This cross member stiffens the floor of a small disinfection robot and keeps spilled liquid at the rear away from the electronics in front. Datum: the floor's top face, the robot's middle, and the member's own centre line across the robot.

- The floor is 2 mm stainless 304, 542 mm wide here.
- Lengthwise rails, 20 x 20 mm and also 304, end 10 mm ahead of and 10 mm behind the centre line, 120 mm to each side of the middle.
- An upright panel stands on the member, 20 mm above the floor. Its 2 mm foot has captive M4 threads on the centre line at 0 and 190 mm to each side. The panel must come off later.
- The floor has 10 mm holes under those three points.
- Each pair of lengthwise rails passes up to 50 N m of bending through the member.
- Disinfectant lies against its rear face.
- 20 a year.

The neighbours set a 20 x 20 mm outline, so the open questions are the wall, the length and how the panel is held. I take 304 square tube with a 1.5 mm wall, sawn to length: it welds to the floor and rails without mixing metals. Its top and bottom walls pass the rails' 50 N m on as 2.7 kN each (50 N m / 18.5 mm). Over the rail's width of 20 mm and 1.5 mm of wall that is 90 MPa, well under the yield of about 205 MPa.

The length is 542 mm, flush with the floor's edges. A continuous weld along the floor makes the tube a 20 mm dam over the full width, and liquid at the ends drops off the floor. A tube only 6 mm shorter would leave 3 mm of floor at each end, over which liquid could run round it and reach the electronics.

The panel's threads are above, so its screws come from below. At each of the three points the lower wall has a 10 mm hole and the upper wall a 4.5 mm one. The 7 mm head of an M4 screw passes the first and bears under the second. It clamps one wall only, and so can't crush the tube.

The model, in CadQuery:

```python
"""Middle rail. The origin is the middle of the tube, 10 mm above the floor's top face; x runs across the robot, y forward and z up."""

import cadquery as cq

TUBE = 20
TUBE_WALL = 1.5
TUBE_R = 2
ACCESS_D = 10
MIDDLE_RAIL_L = 542  # the floor's full width, so that no liquid runs round the ends
BULKHEAD_BOLTS = (-190, 0, 190)
CLEAR = {3: 3.4, 4: 4.5, 5: 5.5, 6: 6.6, 8: 9}

length = MIDDLE_RAIL_L
bolts = [(x, 0) for x in BULKHEAD_BOLTS]
thread = 4

bore = (
    cq.Workplane("XY")
    .box(length, TUBE - 2 * TUBE_WALL, TUBE - 2 * TUBE_WALL)
    .edges("|X")
    .fillet(TUBE_R - TUBE_WALL)
)
tube = cq.Workplane("XY").box(length, TUBE, TUBE).edges("|X").fillet(TUBE_R).cut(bore)

# clearance holes through the top wall, access holes through the bottom wall
screws = cq.Workplane("XY").pushPoints(bolts).circle(CLEAR[thread] / 2).extrude(TUBE)
access = cq.Workplane("XY").pushPoints(bolts).circle(ACCESS_D / 2).extrude(-TUBE)

result = tube.cut(screws).cut(access)
```
